- Carries a plastic worm wheel on a lead screw, and passes the screw's thrust to its bearing.
- Datum: middle plane of the wheel, on the axis; positive toward the rod.
- Wheel: acetal, moulded onto this piece, −5 to 5 mm, tooth roots at 28.3 mm diameter. It must neither turn nor creep along.
- Screw: 10.47 mm seat, with a 12 mm collar that pushes at 20.5 mm. Key 3 x 3 x 16 mm, centred at 6 mm, standing 1.2 mm out of the seat.
- Bearing: inner ring 10 x 16.4 mm, face at −10 mm.
- Plastic plain bearing: 16.16 mm bore, from 14 mm forward.
- Torque 1.8 N m, 2.7 N m in a jam; thrust up to 3,000 N.
- Greased, enclosed. 30,000 a year.

The thrust should go through steel alone, so the hub is one sleeve from the screw's collar to the bearing's ring, 30.5 mm long. Free-cutting steel keeps the turning quick.

The sleeve is 16 mm across, which fits the plain bearing and nearly covers the inner ring. At the bearing it bears on about 110 mm², 27 MPa in a jam.

Under the wheel it grows to a 21 mm knurl. That leaves 3.6 mm of acetal below the teeth. The knurl carries 1.8 / 0.0105 = 171 N, only 0.3 MPa on its surface, and its diamond pattern also holds the wheel sideways.

The keyway is broached right through, 1.4 mm deep. It leaves 1.2 mm of wall at its corners in the 16 mm ends. The bore is H7.

The part in FreeCAD (millimetres):

```python
"""Wheel hub."""

import FreeCAD as App
import Part
from FreeCAD import Vector

COLLAR_AT = 20.5
HUB_BORE, HUB_D, KNURL_D, KNURL_EDGE = 10.5, 16, 21, (0.3, 0.8)
KEY = 3
KEYWAY = 1.4
BEARING_Y = 10
WHEEL_WIDTH = 10


def half_section(*points):
    """(r, z) points of a turned shape, in the plane XZ."""
    corners = [Vector(x, 0, z) for x, z in points]
    return Part.Face(Part.makePolygon(corners + corners[:1]))


r, bore, knurl, half = HUB_D / 2, HUB_BORE / 2, KNURL_D / 2, WHEEL_WIDTH / 2
hub = half_section((bore, -BEARING_Y), (r, -BEARING_Y), (r, -half), (knurl, -half), (knurl, half - KNURL_EDGE[1]), (knurl - KNURL_EDGE[0], half), (r, half),
                   (r, COLLAR_AT - 1), (r - 0.4, COLLAR_AT), (bore + 0.2, COLLAR_AT), (bore, COLLAR_AT - 0.2)).revolve(Vector(0, 0, 0), Vector(0, 0, 1), 360)
hub = hub.cut(Part.makeBox(bore + KEYWAY, KEY, BEARING_Y + COLLAR_AT, Vector(0, -KEY / 2, -BEARING_Y)))

result = hub
Part.show(result)
```
